- One of two runners that carry a printer's bed along its guide rods; 3,000 a year.
- Datum: the rod's axis, at the middle of the runner. y runs along the rod, z up.
- Rod: 8 mm, hardened. Ball bushes 15 mm across and 24 mm long run on it.
- The bed plate, 3 mm thick, lies on top with its underside at z = 18.5. Two M3 x 10 countersunk screws come down through it at x = 0, y = ±33.
- The rod is free over 314 mm between its end posts. The bed must travel 200 mm and keep at least 1 mm spare at either end.
- To the sides: a wall at 12 mm, and opposite it a lid's edge at 11 mm, whose top is at z = −7.6. Below, free down to z = −13.
- Load: up to 13 N downward, with a print on one side of the bed, and constant reversing at up to 100 mm/s.

Travel and spare leave at most 112 mm of length, and the runner uses 110.8. With a bush at each end, their centres stand 87 mm apart, which steadies the bed against pitching.

It is printed in PETG, which keeps its grip on a pressed bush better than PLA. It stands on end in the printer, so both seats come out round. They are then reamed in line to 14.95 mm, a light press on the 15 mm bushes. Between them the bore narrows to 12 mm, still clear of the rod.

The body is 21 mm wide, which leaves 3 mm beside each bush, and its lower edges are bevelled past the lid. The bed screws meet lock nuts, because the bed shakes. The nuts slide in from the side, 2.4 mm below the plate, and the screw tips end 4 mm above the bushes.

The part in CadQuery (millimetres):

```python
"""Bed carrier."""

import math
import cadquery as cq

SIDES = (-1, 1)
ROD_PASS = 10  # where a rod runs free through a print
LEAD_IN = 0.5
Y_ROD_Z = 46
TRAVEL = 200
BED_Y = -123
OVERTRAVEL = 1.6  # of head and bed, from each end of the travel to the frame
M3_PASS = 3.3
NUT_FLATS, LOCK_NUT_THICK = 5.5, 4
TRAP_FLATS, TRAP_GRIP, TRAP_PLAY = 5.8, NUT_FLATS - 0.08, 0.3  # a slot narrows to a seat that pinches its nut
BUSH_D = 15
BUSH_LENGTH = 24
BUSH_PRESS = BUSH_D - 0.05
REAR_POST_Y = 134
BED_THICK = 3
SHEET_THICK = 0.5
BED_TOP = 68
PLATE_Z = BED_TOP - SHEET_THICK - BED_THICK
CARRIER_HALF, CARRIER_X, CARRIER_SCREW_Y = REAR_POST_Y - BED_Y - TRAVEL - OVERTRAVEL, 10.5, 33
CARRIER_SCREWS = [(0, b * CARRIER_SCREW_Y) for b in SIDES]
SCREW_LENGTH = 10
NUT_DEPTH = 5.4  # from the screw's seat to its nut


def both(half):
    """A half outline and its mirror image across the first coordinate's zero."""
    return [*half, *[(-a, b) for a, b in reversed(half)]]


top = PLATE_Z - Y_ROD_Z
carrier = (
    cq.Workplane("XZ")
    .polyline(both([(4.5, -10), (CARRIER_X, -4), (CARRIER_X, top)]))
    .close()
    .extrude(CARRIER_HALF, both=True)
)

# The rod's passage, with a seat at each end that a bush is pressed into, down to a cone
past = ROD_PASS + 2
cone_end = CARRIER_HALF - BUSH_LENGTH - (BUSH_PRESS - past) / 2
end = [
    (past / 2, cone_end),
    (BUSH_PRESS / 2, CARRIER_HALF - BUSH_LENGTH),
    (BUSH_PRESS / 2, CARRIER_HALF - LEAD_IN),
    (BUSH_PRESS / 2 + LEAD_IN, CARRIER_HALF),
    (0, CARRIER_HALF),
]
passage = (
    cq.Workplane("XY")
    .polyline(end + [(r, -y) for r, y in reversed(end)])
    .close()
    .revolve(360, (0, 0), (0, 1))
)
carrier = carrier.cut(passage)

# The screws' holes, and their nut traps, which open at the side
screw_z = top + BED_THICK
trap = LOCK_NUT_THICK + TRAP_PLAY
reach = CARRIER_X + 1
holes = (
    cq.Workplane("XY", origin=(0, 0, screw_z))
    .pushPoints(CARRIER_SCREWS)
    .circle(M3_PASS / 2)
    .extrude(-(SCREW_LENGTH + 1))
)
carrier = carrier.cut(holes)

slot = [(0, TRAP_GRIP / 2), (1.6, TRAP_GRIP / 2), (3.2, TRAP_FLATS / 2), (reach, TRAP_FLATS / 2)]
for x, y in CARRIER_SCREWS:
    seat = cq.Workplane("XY", origin=(x, y, screw_z - NUT_DEPTH))
    nut = seat.polygon(6, TRAP_GRIP / math.cos(math.pi / 6)).extrude(-trap)
    way_in = seat.polyline(slot + [(a, -b) for a, b in reversed(slot)]).close().extrude(-trap)
    carrier = carrier.cut(nut.union(way_in))

result = carrier
```
